This endless toothed band is the cutting member of a portable band saw. Heights below are measured from the tooth points.

- Loop length: 1140 mm at mid-thickness, within 3 mm.
- Side rollers take a band 0.5 mm thick and twist it by 45 degrees in 80 mm. A thrust roller bears on the back edge at 12.4 mm.
- Two rubber-tyred wheels, the smallest 150 mm in diameter, carry the band. Their tyres may start at 1.6 mm, and the band must be flat from there up.
- Each run is under 600 N of tension. The work adds 120 N of pull along the band and 60 N of feed against the points.
- It cuts steel walls of 3 to 6 mm, dry, at 80 m/min.
- The slot may be 0.9 mm wide at most, and the band must not bind in it.
- 300,000 are needed a year.

The points must stay hard in a hot, dry cut, while the rest bends round a 150 mm wheel at about 700 N/mm². One steel does not do both well, so the band is punched from bimetal coil: a high-speed steel edge on a spring steel back. M2, the grade nearest to the edge steel, stands for the coil in the parts list.

A pitch of 1.41 mm keeps two teeth in a 3 mm wall. The gullets are 0.58 mm deep and pass the seam at 0.4 mm, so their roots lie in the tough steel. A 0.4 mm radius keeps those roots from being sharp notches.

The teeth lean up to 0.15 mm a side in waves of eight, which cuts a 0.80 mm slot. The lean runs out at 1.5 mm, just short of the tyres. The 808 teeth make 101 whole waves.

The loop closes with one flush butt weld at the bottom of a gullet, where there is only spring steel. The back corners are rounded by 0.15 mm for the thrust roller.

CAD program (CadQuery, mm):

```python
"""Blade. The endless bimetal band with its teeth set; a lean of 0 would give it as it is before setting."""

from math import cos, pi, radians, sin, tan
import cadquery as cq

LENGTH = 1140
WIDTH = 12.4
THICKNESS = 0.5  # as the strip is rolled
BACK_RADIUS = 0.15  # corners that run on the thrust roller
TEETH = 808
CLEARANCE_ANGLE = 33
GULLET_RADIUS = 0.4
WAVE_TEETH = 8
SET = 0.15  # a side, so that the cut is wider than the band
SET_HEIGHT = 1.5  # from the points to where the waves run out, short of the saw's tyres
RADIUS = LENGTH / (2 * pi)  # the free loop, at the middle of its thickness
PITCH = LENGTH / TEETH
WAVES = TEETH // WAVE_TEETH
WAVE_ANGLE = 360 / WAVES
TOOTH_RISE = 2 * pi * (RADIUS + THICKNESS) / TEETH * tan(radians(CLEARANCE_ANGLE))


def turn(angle):
    """A turn about the axis of the loop."""
    return cq.Location((0, 0, 0), (0, 0, 1), angle)


def wave_section(lean):
    """One wave of the band in plan: both sides bow out by lean, then in."""
    inner, outer = [], []
    for side, points in (-1, inner), (1, outer):
        for k, bow in enumerate((0, lean, 0, -lean, 0)):
            r = RADIUS + side * THICKNESS / 2 + bow
            angle = radians(k * WAVE_ANGLE / 4)
            points.append(cq.Vector(r * cos(angle), r * sin(angle), 0))
    edges = [cq.Edge.makeThreePointArc(*points) for points in (inner[:3], inner[2:], outer[:3], outer[2:])]
    edges.append(cq.Edge.makeLine(inner[0], outer[0]))
    edges.append(cq.Edge.makeLine(inner[-1], outer[-1]))
    return cq.Face.makeFromWires(cq.Wire.combine(edges)[0]).clean().outerWire()


lean = SET

# The one butt weld lies in the gullet at +x, wholly in spring steel, and is dressed flush
gullet = (
    cq.Workplane("YZ", origin=(RADIUS, 0, 0))
    .polyline([(0, TOOTH_RISE), (0, -TOOTH_RISE / 2), (1.5 * PITCH, -TOOTH_RISE / 2)])
    .close()
    .extrude(THICKNESS, both=True)
    .edges(">Z")
    .fillet(GULLET_RADIUS)
    .val()
)
gullets = [gullet.moved(turn(i * WAVE_ANGLE / WAVE_TEETH)) for i in range(WAVE_TEETH)]

teeth = cq.Solid.makeLoft(
    [wave_section(lean), wave_section(0).moved(cq.Location((0, 0, SET_HEIGHT)))], True
).cut(*gullets).clean()

back_section = (
    cq.Sketch()
    .rect(THICKNESS, WIDTH - SET_HEIGHT)
    .vertices(">Y")
    .fillet(BACK_RADIUS)
    .moved(cq.Location((RADIUS, (SET_HEIGHT + WIDTH) / 2, 0)))
)
back = cq.Workplane("XZ").placeSketch(back_section).revolve(WAVE_ANGLE, (0, 0, 0), (0, 1, 0))

wave = cq.Workplane(obj=teeth).union(back).solids().val()

start_angle = -360 * GULLET_RADIUS / LENGTH
waves = [wave.moved(turn(start_angle + i * WAVE_ANGLE)) for i in range(WAVES)]
blade = waves[0].fuse(*waves[1:]).clean()

result = cq.Workplane(obj=blade)
```
